- Holds a bought safety contact strip low on the side wall of a slow driverless vehicle (0.5 m/s), where it reports a touch.
- The strip is 569 mm long, 22 mm wide and 9 mm high, and is glued down by its back. It has clear pockets for screw heads 155 mm either side of its middle. Its 7 mm lead leaves the back 265 mm from the middle and goes into the wall.
- A 10 mm long end cap closes each end. Two M3 screws, 14 mm apart, hold it and go on into the wall.
- The wall is flat and offers 625 mm of length. Lamps and plates begin 70 mm above the strip's middle.
- The strip must be touched before its holder.
- Splashing water, knocks; 80 a year.

A strip that is to be pressed from outside needs support behind it and a guard against knocks along both edges, so the holder is a channel. Aluminium channel is sold in 6063-T6, which leaves only sawing and drilling.

The section is 32 x 10 mm with 3 mm walls. Inside it is 26 mm wide, so the 22 mm strip has 2 mm on each side. The lips don't grip it, so it is glued to the 3 mm floor. It reaches 12 mm from the wall, 2 mm beyond the lips, so it is touched first.

Strip, two caps and 1 mm of play add up to 590 mm, within the wall's 625. Two 5.5 mm holes lie 155 mm from the middle, under the strip's pockets, for M5 screws. An 8 mm hole passes the lead. At each end two 3.4 mm holes let the caps' screws through to the wall, so the thin channel needs no threads.

The model, in OpenSCAD:

```openscad
// Short rail.

$fn = 96;

RAIL_W = 32;
RAIL_H = 10;
RAIL_T = 3;
RAIL_SCREW = 140;
RAIL_LEAD = 30;
RAIL_CAP = 10;
LEAD_D = 8;
RAIL_CAP_SCREWS = [[-RAIL_CAP / 2, -7], [-RAIL_CAP / 2, 7]];
SHORT_RAIL = 590;
M3_CLEARANCE = 3.4;
M5_CLEARANCE = 5.5;
eps = 0.01;

function both(x, y) = [[-x, y], [x, y]];

// Holes from height z down.
module holes(z, points, diameter, depth) {
    for (p = points)
        translate([p[0], p[1], z - depth - eps])
            cylinder(d = diameter, h = depth + 2 * eps);
}

function rail_screw_holes(length) = both(length / 2 - RAIL_SCREW, 0);

function rail_lead_holes(length) = [[length / 2 - RAIL_LEAD, 0]];

function rail_cap_holes(length) =
    [for (s = RAIL_CAP_SCREWS) each both(length / 2 + s[0], s[1])];

module rail(length) {
    difference() {
        translate([-length / 2, -RAIL_W / 2, 0])
            cube([length, RAIL_W, RAIL_H]);
        translate([-length / 2 - eps, -RAIL_W / 2 + RAIL_T, RAIL_T])
            cube([length + 2 * eps, RAIL_W - 2 * RAIL_T, RAIL_H]);
        holes(RAIL_T, rail_screw_holes(length), M5_CLEARANCE, RAIL_T);
        holes(RAIL_T, rail_lead_holes(length), LEAD_D, RAIL_T);
        holes(RAIL_T, rail_cap_holes(length), M3_CLEARANCE, RAIL_T);
    }
}

rail(SHORT_RAIL);
```
